Lower half of a pool cleaner's dry motor housing. x is right, y forward, z up from the pool floor.

- Pump motor, 58 mm across, hangs from the lid at x 0, y 66; live terminals reach z 38.
- Gear motor, 36 mm across, enters from the right along y 110.5, z 85.4.
- Its cap seals on the plane x 88, between radii 20.1 and 22.9 mm; four holes on radius 29.5 mm, at 45 degrees.
- Lid: flat at z 125, centred on y 100, spigot radius 69.4 mm. Clips grip the edge at radius 82 mm and allow 4 mm here.
- Chassis floor: z 21, holes at (±52, 78) and (0, 42). Ribs reach z 30, under the pump z 26.
- A brush hood, radius 43 mm, round y 174.1, z 36.6.
- Screws of cap and chassis: 3.9 mm, thread-forming; they reach 13 mm into the snout's bosses and 10 mm into the feet.
- 3 m of water; 2.5 N m from the gear motor.
- 100,000 a year.

Water at 30 kPa presses from outside, and the seal faces must stay flat for years. PBT-GF30 is stiff and takes up little water. I mould it with 4 mm walls.

The bowl is round, so pressure puts its wall in plain compression, 0.03 x 73 / 4 = 0.55 MPa. The flat floor bends, and is stressed most: taken as a full disc of 68 mm radius, freely supported at its edge, it sees 1.24 x 0.03 x 68² / 4² = 11 MPa. PBT-GF30 breaks at about 120 MPa. In front its floor steps up over the brush hood. The flange carries a groove 2.28 mm deep for a 146 x 3 mm O-ring, squeezed by a quarter.

A snout reaches out to x 88 for the gear motor. Its 38.6 mm bore and 47.5 mm outside leave 4.4 mm of wall, enough land for the cap's ring. Four screw bosses stand round it, tied by 2.4 mm ribs that take the motor's torque.

Some water will pass a shaft seal one day. Under the pump a sump 6 mm deep collects it below the terminals. Three feet can't rock on the chassis. The mould parts at the flange and needs one slide, for the snout.

The model, in build123d:

```python
"""Motor tub."""

import math
from build123d import *

WALL = 3
DRAFT = 1
PILOT = 3.1
BOSS = 8.5
FRONT_AXLE = (150, 71)
MODULE = 2
RING_TEETH = 56
PINION_TEETH = 14
GEAR_CENTRES = MODULE * (RING_TEETH - PINION_TEETH) / 2
MOTOR_ANGLE, BRUSH_ANGLE = 160, -55  # of the two pinions round the front axle, from straight ahead; the brush wipes the floor by 0.4
BELLY = 18
HOOD_R = 40
UNIT_Y, UNIT_R, UNIT_FLANGE_R, UNIT_FLOOR, UNIT_RIM, UNIT_WALL = 100, 74, 82, 34, 125, 4
UNIT_FEET = [(-52, 78), (52, 78), (0, 42)]
SNOUT_END = 88
SNOUT_SCREWS = 29.5
PUMP_Y = 66
SUMP_D, SUMP_DEEP = 36, 6  # under the pump motor's terminals
GEARBOX_D = 36
UNIT_RING = (146, 3)


def tan(angle):
    return math.tan(math.radians(angle))


def polar(r, angle, centre=(0, 0)):
    return centre[0] + r * math.cos(math.radians(angle)), centre[1] + r * math.sin(math.radians(angle))


def peg(at, d, length, way=(0, 0, 1), draft=0.5):
    """A boss or a cored hole: d across at its start, narrowing along way (widening, if the draft is negative)."""
    return Solid.make_cone(d / 2, d / 2 - length * tan(draft), length, Plane(at, z_dir=way)) if draft else rod(at, d, length, way)


def rod(at, d, length, way=(0, 0, 1)):
    return Solid.make_cylinder(d / 2, length, Plane(at, z_dir=way))


def outline(points, radii=0):
    """A flat face through points, its corners rounded by one radius or by one each."""
    corners, points = [], [Vector(*p) for p in points]
    for k, radius in enumerate(radii if isinstance(radii, list) else [radii] * len(points)):
        p = points[k]
        a, b = ((points[(k + j) % len(points)] - p).normalized() for j in (-1, 1))
        half = math.radians(a.get_angle(b)) / 2
        corners.append([p + a * radius / math.tan(half), p + (a + b).normalized() * radius * (1 / math.sin(half) - 1), p + b * radius / math.tan(half)] if radius else [p])
    edges = []
    for corner, following in zip(corners, corners[1:] + corners[:1]):
        edges += [Edge.make_three_point_arc(*corner)] if corner[1:] else []
        edges.append(Edge.make_line(corner[-1], following[0]))
    face = Face(Wire(edges))
    return face if face.normal_at().Z > 0 else -face


def rounded(size, radius, centre=(0, 0)):
    return outline([(centre[0] + i * size[0] / 2, centre[1] + j * size[1] / 2) for i, j in ((1, -1), (1, 1), (-1, 1), (-1, -1))], radius)


def drawn(face, start, end, draft=DRAFT, grow=0, plane=Plane.XY):
    """A face drawn from one level of a plane to another, narrowing by the draft as it goes."""
    wire = face.outer_wire().offset_2d(grow, Kind.INTERSECTION) if grow else face.outer_wire()
    first = Face(plane.offset(start) * wire)
    way = plane.z_dir * (end - start)
    first = first if first.normal_at().dot(way) > 0 else -first
    prism = Solid.extrude(first, way)
    if not draft:
        return prism
    sides = [f for f in prism.faces() if abs(f.normal_at().dot(plane.z_dir)) < 0.5]
    return prism.draft(sides, Plane(plane.offset(start).origin, z_dir=way), draft)


def across(points, x=(-260, 260), radii=0):
    """A side view (y, z), drawn across the machine."""
    return drawn(outline(points, radii), *x, draft=0, plane=Plane.YZ)


def turned(points):
    """A half section (r, z), revolved about z."""
    return Solid.revolve(Plane.XZ * outline(points), 360, Axis.Z)


MOTOR_AXLE, BRUSH_AXLE = polar(GEAR_CENTRES, MOTOR_ANGLE, FRONT_AXLE), polar(GEAR_CENTRES, BRUSH_ANGLE, FRONT_AXLE)
DOWN = (0, 0, -1)
RIGHT = (1, 0, 0)
LEFT = (-1, 0, 0)


def brush_hood(grow):
    y, z, r = *BRUSH_AXLE, HOOD_R + grow
    return across([(y - r - 3, z - 60), (y - r, z + r - 1), (y + 70, z + r + 1), (y + 70, z - 60)], radii=[0, r - 2, 0, 0])


def unit_body(inset):
    """The tub's bowl, which steps up over the brush."""
    bowl = peg((0, UNIT_Y, UNIT_RIM + inset), 2 * (UNIT_R - inset), UNIT_RIM - UNIT_FLOOR, DOWN, DRAFT)
    return (bowl.fillet(9 - inset, bowl.faces().sort_by(Axis.Z)[0].edges()) - brush_hood(WALL + 1 + inset)).solid()


def sump(inset):
    return peg((0, PUMP_Y, UNIT_FLOOR + inset + 1), SUMP_D + 2 * (UNIT_WALL - inset), SUMP_DEEP + 1, DOWN, 20)


def snout_screws():
    return [polar(SNOUT_SCREWS, a, MOTOR_AXLE) for a in range(45, 360, 90)]


def snout_bore(start=55):
    return peg((SNOUT_END, *MOTOR_AXLE), GEARBOX_D + 2.6, SNOUT_END - start, LEFT)


def ring_groove(bore, cord, z, way):
    """A face seal's groove: the ring is squeezed by a quarter, and fills three quarters of it."""
    inner, outer, deep = bore / 2 - 0.2 * cord, bore / 2 + 1.2 * cord, way * 0.76 * cord
    return turned([(inner - 0.05, z), (inner, z + deep), (outer, z + deep), (outer + 0.05, z)])


# The dry housing, with a snout for the gear motor, a sump under the pump motor and three feet
with BuildPart() as part:
    add(unit_body(0))
    r, z = UNIT_FLANGE_R, UNIT_RIM
    add(turned([(60, z), (r, z), (r - 0.1, z - UNIT_WALL), (60, z - UNIT_WALL - 0.44)]).moved(Location((0, UNIT_Y, 0))))
    add(peg((SNOUT_END, *MOTOR_AXLE), GEARBOX_D + 11.5, 34, LEFT, -0.5))
    add([peg((SNOUT_END, *p), BOSS, 34, LEFT, -0.5) for p in snout_screws()])
    add([drawn(rounded((2 * SNOUT_SCREWS, 2.4), 0), SNOUT_END - 0.5, 54, -0.5, plane=Plane((0, *MOTOR_AXLE), (0, 1, s), RIGHT)) for s in (1, -1)])
    add([peg((x, y, BELLY + WALL), BOSS, UNIT_FLOOR - BELLY - WALL + 1, draft=-0.5) for x, y in UNIT_FEET])
    add(sump(0))
    add([unit_body(UNIT_WALL), snout_bore(), sump(UNIT_WALL)], mode=Mode.SUBTRACT)
    add(ring_groove(*UNIT_RING, UNIT_RIM, -1).moved(Location((0, UNIT_Y, 0))), mode=Mode.SUBTRACT)
    add([peg((SNOUT_END, *p), PILOT + 0.15, 22.5 if p[0] > MOTOR_AXLE[0] else 16, LEFT) for p in snout_screws()] + [peg((x, y, BELLY + WALL), PILOT + 0.1, 13) for x, y in UNIT_FEET], mode=Mode.SUBTRACT)

result = part.part
```
